Design the cover that closes the battery bay under a robotic mower and carries the pack. The datum is the tub's flat underside, 84 mm above the ground, at the middle of the rear axle line. The bay's opening is 124 mm wide and runs from 35.5 to 80.5 mm behind the axle. Screw bosses for 3.9 mm tapping screws stand 76 mm to each side at 32 mm back, and 63 mm to each side at 86.5 mm back. The gearmotor housings bulge down as far back as 24 mm. The underside reaches 103 mm to each side as far as 45 mm back, slants in to 77 mm at 65 mm back, and ends 93 mm back. The pack is 100 x 41 mm, centred 10 mm to the right and 58 mm back. It weighs 0.7 kg, has foam above it, and its underside must sit 2 mm below the tub's face; allow 70 N for shocks. The cover gets hosed and dragged over wet grass, which it should comb, and must stay 50 mm off the ground. Yearly need: 30,000.

At 30,000 a year this is a moulding, and glass-filled polypropylene is stiff enough between four screws and doesn't mind water. The cover is a shallow tray, 7 mm deep with a 2.6 mm floor. Its middle stands 1.2 mm lower to make room under the pack. Three ribs across the tray rise to 2 mm below the tub's face and carry the pack, so the foam above it stays squeezed.

The tray's rear corners stand out up to 21 mm past the tub's sides and are open on top. Over a closed floor, hose water and clippings would gather there 4.4 mm deep and couldn't get out, so each side has an 8 mm drain hole through the floor, 84 mm to the side and 70 mm back, between the two outer fins.

Round the bay runs a groove 2.1 mm deep for a 3 mm foam cord. The rim lands on the tub when the cord is squeezed by 30%, so the screws can't crush it further.

Ten fins underneath comb the grass. They reach 26 mm below the tub's face, which leaves 58 mm to the ground. Their front edges slope back, so that they ride over what they meet. They taper from 3 mm at the root to 1.6 mm at the tip, so they draw from the mould, and their roots are rounded.

The model, in CadQuery:

```python
"""Battery cover. The origin is on the ground under the middle of the rear axle, 84 mm below the brief's datum; +y points aft, +x to the mower's left and +z up."""

import math
import cadquery as cq

THIN_WALL = 2.6
THIN_FILLET = 1
FLOOR_Z = 84
BATTERY_BAY = (-62, 62, 35.5, 80.5)
BATTERY_X = -10
BATTERY_Z = 82
BATTERY_SCREWS, BATTERY_PANEL = [(76, 32), (63, 86.5)], 1.2  # the middle of the cover stands so far proud
CLEAR = 4.4
BOSS = 9


def pair(points):
    """Each point and its mirror image across the centre line."""
    return [(side * x, *rest) for x, *rest in points for side in (1, -1)]


def both_sides(half):
    """A symmetric outline from its +x half."""
    return [*half, *((-x, *rest) for x, *rest in half[::-1])]


def rect(x0, x1, y0, y1):
    return [(x0, y0), (x1, y0), (x1, y1), (x0, y1)]


def outline(points, r=0, grow=0, z=0):
    """A closed counterclockwise outline with corners of radius r, moved outward by grow."""
    corners = [cq.Vector(x, y, z) for x, y in points]
    turns = []
    for k, here in enumerate(corners):
        into = (here - corners[k - 1]).normalized()
        out = (corners[(k + 1) % len(corners)] - here).normalized()
        angle = math.atan2(into.cross(out).z, into.dot(out))
        outward = (into + out).cross(cq.Vector(0, 0, 1)).normalized()
        here = here + outward * (grow / math.cos(angle / 2))
        radius = r + grow * math.copysign(1, angle) if r else 0
        reach = radius * math.tan(abs(angle) / 2)
        inset = radius * (1 / math.cos(angle / 2) - 1)
        turns.append((here - into * reach, here - outward * math.copysign(inset, angle), here + out * reach))
    edges = []
    for turn, following in zip(turns, turns[1:] + turns[:1]):
        if r:
            edges.append(cq.Edge.makeThreePointArc(*turn))
        edges.append(cq.Edge.makeLine(turn[2], following[0]))
    return cq.Wire.assembleEdges(edges)


def pad(points, z0, z1, r=0, draft=1.0, grow=0):
    """An outline at z0, extruded to z1 and narrowing by the draft."""
    if draft < 0:  # start from the wide end
        grow += abs(z1 - z0) * math.tan(math.radians(-draft))
        z0, z1, draft = z1, z0, -draft
    return cq.Workplane("XY", origin=(0, 0, z0)).add(outline(points, r, grow, z0)).toPending().extrude(z1 - z0, taper=draft)


def peg(x, y, d, z0, z1, draft=1.0):
    """A round of diameter d at z0 that runs to z1, narrowing by the draft."""
    height = abs(z1 - z0)
    return cq.Solid.makeCone(
        d / 2,
        d / 2 - height * math.tan(math.radians(draft)),
        height,
        cq.Vector(x, y, z0),
        cq.Vector(0, 0, math.copysign(1, z1 - z0)),
    )


def wedge(low, z0, high, z1):
    """A ruled loft between two outlines."""
    return cq.Solid.makeLoft([outline(low, z=z0), outline(high, z=z1)], True)


plan, under = both_sides([(58, 28.5), (84, 25), (98, 37), (98, 75), (70, 93)]), FLOOR_Z - 7
bay, screws = rect(*BATTERY_BAY), pair(BATTERY_SCREWS)
panel = under - BATTERY_PANEL

# the hollow around the bay's wall and the screw bosses
hollow = pad(plan, FLOOR_Z, under + THIN_WALL, 4, 2, -2.2).cut(pad(bay, FLOOR_Z, under, 6, -1, 6.3))
for x, y in screws:
    hollow = hollow.cut(peg(x, y, BOSS, FLOOR_Z, under, -1))

# the recess under the battery, with its ribs
recess = pad(bay, FLOOR_Z, panel + THIN_WALL, 6, 2, -0.2)
for x in (BATTERY_X - 35, BATTERY_X, BATTERY_X + 35):
    recess = recess.cut(pad(rect(x - 1, x + 1, BATTERY_BAY[2] - 1, BATTERY_BAY[3] + 1), BATTERY_Z, panel, draft=-1))

cover = (
    pad(plan, FLOOR_Z, under, 4, 2)
    .cut(hollow)
    .union(pad(bay, under, panel, 6, 25, 2.5))
    .cut(recess)
)
floors = (under + THIN_WALL, panel + THIN_WALL)
cover = cover.edges().filter(lambda edge: any(abs(edge.Center().z - z) < 1e-3 for z in floors)).fillet(0.8)

# the seal's groove
cover = cover.cut(pad(bay, FLOOR_Z, FLOOR_Z - 2.1, 6, 2, 4.7).cut(pad(bay, FLOOR_Z, FLOOR_Z - 2.1, 6, -2, 1.3)))

# the foot of the raised panel, then the fins' roots
roots = cq.selectors.BoxSelector(
    (BATTERY_BAY[0] - 3, BATTERY_BAY[2] - 3, under - 0.1),
    (BATTERY_BAY[1] + 3, BATTERY_BAY[3] + 3, under + 0.1),
    boundingbox=True,
)
for x, front, back in pair([(10.5, 50, 86), (32, 49, 86), (53, 47, 86), (74.5, 43, 82), (94, 40, 73)]):  # fins that comb the grass
    cover = cover.union(wedge(rect(x - 0.8, x + 0.8, front + 16, back - 3), under - 19, rect(x - 1.5, x + 1.5, front, back), under + 0.5))
    roots = roots + cq.selectors.BoxSelector((x - 2, front - 1, panel - 0.1), (x + 2, back + 1, under + 0.1), boundingbox=True)
cover = cover.edges(roots).fillet(THIN_FILLET)

for x, y in screws:
    cover = cover.cut(peg(x, y, CLEAR, under, FLOOR_Z, -1))
for x, y in pair([(84, 70)]):  # drain the rear corners, which are open on top beside the tub
    cover = cover.cut(peg(x, y, 8, under, FLOOR_Z, -1))

result = cover
```
